Infrared emitters and receivers on a small flying toy must not see light from the side. Each needs a shade round its 5.0 mm body, which reaches 7.6 mm forward of a 5.8 mm flange.

Four sit at the toy's edge. Measured from the flange's front face, a wall between 1.7 and 2.4 mm holds the shade in a slot 5.7 mm wide; a 6.1 mm arch surrounds it further out, and the toy's outer face is at 9 mm.

Two point at the floor. There the shade goes up a bore, 5.9 mm at its inner end, to a shoulder 10.2 mm above the floor; the optical part's tip is 4.7 mm below that shoulder. The shade must not touch the floor.

One part should serve all six places, pushed on by hand and staying there in knocks. That makes 600,000 a year.

The shade has to grip the optical part and be gripped itself, so rubber suits both. Black rubber also blocks the stray light. A plain tube does the whole job, and cutting it to length needs no mould.

The bore is 4.9 mm, so it stretches 0.1 mm over the body. The outside is 6.0 mm: the 5.7 mm slot squeezes it by 0.3 mm and the 5.9 mm bore by 0.1. The rubber gives, and the plastic round it doesn't have to.

The length is 8.7 mm. At the edge, the tube starts at the flange, ends 0.3 mm inside the outer face and shades 1.1 mm beyond the tip. Below, it ends 1.5 mm above the floor and reaches 4 mm beyond the tip. Both ends are square, so it can go on either way round.

CAD program (FreeCAD, mm):

```python
"""Sleeve."""

import FreeCAD as App
import Part
from FreeCAD import Vector

SLEEVE_D, SLEEVE_BORE, SLEEVE_L = 6.0, 4.9, 8.7

sleeve = Part.makeCylinder(SLEEVE_D / 2, SLEEVE_L)
sleeve = sleeve.cut(Part.makeCylinder(SLEEVE_BORE / 2, SLEEVE_L))

result = sleeve
Part.show(result)
```
